Keep two steel links apart on a shared pivot: that is the whole task. The links are 3 mm thick and turn on a hardened bush, 6.95 mm across and 13.4 mm long, whose ends are shut in by fork cheeks. At their other ends, 19 mm away, the links are already held 7 mm apart, and they must stay parallel.

The piece slips over the bush by hand at assembly. Measured from the bush's centre, a steel arm comes as close as 6 mm when the clamp opens; the links are meant to land on it, and this piece must not. It carries no working load, only light side rubbing in oil and dust. 5,000 a year.

Nothing loads this ring and nothing is welded to it, so free-cutting steel, turned and parted off from bar, is enough.

It is 7 mm wide to match the links' spacing at their far ends, which keeps them parallel and leaves 13.4 − 7 − 6 = 0.4 mm of side play on the bush. The bore is 7.1 mm, 0.15 mm over the bush, so it slides on without fitting.

An outside diameter of 11 mm keeps its rim 0.5 mm short of the arm when the links land, and still gives the links a broad face to rub on. The outer edges have 0.3 mm chamfers.

The model, in build123d:

```python
"""Spacer."""

from build123d import *

SPACER_D, SPACER_W, SPACER_EDGE = 11, 7, 0.3
SPACER_BORE = 7.1  # slips over a bush

with BuildPart() as spacer:
    Cylinder(SPACER_D / 2, SPACER_W)
    chamfer(spacer.edges().filter_by(GeomType.CIRCLE), SPACER_EDGE)
    Hole(SPACER_BORE / 2)

result = spacer.part
```
